- Keeps rain out of a robotic mower's electronics, between a plastic tub and its cover.
- Datum: centreline of the groove in the tub; x forward, y left, z up from the groove's floor.
- Left half of the loop, as x, y and corner radius in mm: (-71, 46, R10), (-58, 55, R10), (-58, 104, R12), (42, 104, R10), (56, 123, R10), (274, 123, R30), (350, 52, R20). The right half mirrors it.
- The groove is 5.6 mm wide at its floor and 6 mm deep.
- The cover's rim, 3.5 mm wide, enters along the centreline and stops at z = 4.0 mm.
- 14 screws pull the cover down, up to 147 mm apart. Between them it may bow upward by 0.4 mm.
- Splash water, summer heat and years under compression; the cover is opened for repair.
- 100,000 a year.

The seal must stay tight where the cover bows 0.4 mm, without pushing hard enough to bow it further. That calls for a soft section with a deep squeeze.

I choose closed-cell silicone sponge, 5 mm wide and 5.5 mm high. At the 4.0 mm stop it is squeezed by 1.5 mm, or 27%. Midway between screws 1.1 mm remains, still 20%.

Solid rubber of this section would not do. Its 27.5 mm² has to go into 5.6 × 4.0 = 22.4 mm² under the rim, so it would press up past the rim's sides and lift the cover. Sponge gives up volume instead. The 0.3 mm left on each side lets the ring drop in without stretching.

It is moulded as one endless ring of about 1.2 m, so there is no joint to leak. The mould parts at half height, which keeps flash off the upper and lower sealing faces.

CAD program (OpenSCAD, mm):

```openscad
// Main gasket.

$fn = 96;

// half of the seal's centre line: x, y, corner radius
SEAL_HALF = [[-71, 46, 10], [-58, 55, 10], [-58, 104, 12], [42, 104, 10], [56, 123, 10], [274, 123, 30], [350, 52, 20]];
GASKET_W = 5;
GASKET = 5.5;

function mirrored(half) = concat(half, [for (i = [len(half) - 1 : -1 : 0]) [half[i].x, -half[i].y, half[i].z]]);

function unit(v) = v / norm(v);

// the arc of radius r that rounds corner p, between the directions u (in) and v (out)
function corner_arc(p, r, u, v) =
    let (
        turn = atan2(u.x * v.y - u.y * v.x, u * v),
        way = sign(turn),
        centre = p - u * r * tan(abs(turn) / 2) + way * r * [-u.y, u.x],
        start = atan2(u.y, u.x) - way * 90,
        steps = ceil(abs(turn) / 360 * $fn)
    )
    [for (i = [0 : steps]) let (a = start + turn * i / steps) centre + r * [cos(a), sin(a)]];

// A polygon through corners [x, y, radius]
module outline(corners) {
    n = len(corners);
    spots = [for (c = corners) [c.x, c.y]];
    polygon([
        for (k = [0 : n - 1])
            let (
                u = unit(spots[k] - spots[(k + n - 1) % n]),
                v = unit(spots[(k + 1) % n] - spots[k])
            )
            each corner_arc(spots[k], corners[k].z, u, v)
    ]);
}

SEAL = mirrored(SEAL_HALF);

// closed-cell silicone sponge, squeezed by a quarter; its 0.45 N a mm bow the cover 0.2 between the rear screws, and 0.4 after creep
module gasket() {
    linear_extrude(GASKET)
        difference() {
            offset(delta = GASKET_W / 2) outline(SEAL);
            offset(delta = -GASKET_W / 2) outline(SEAL);
        }
}

gasket();
```
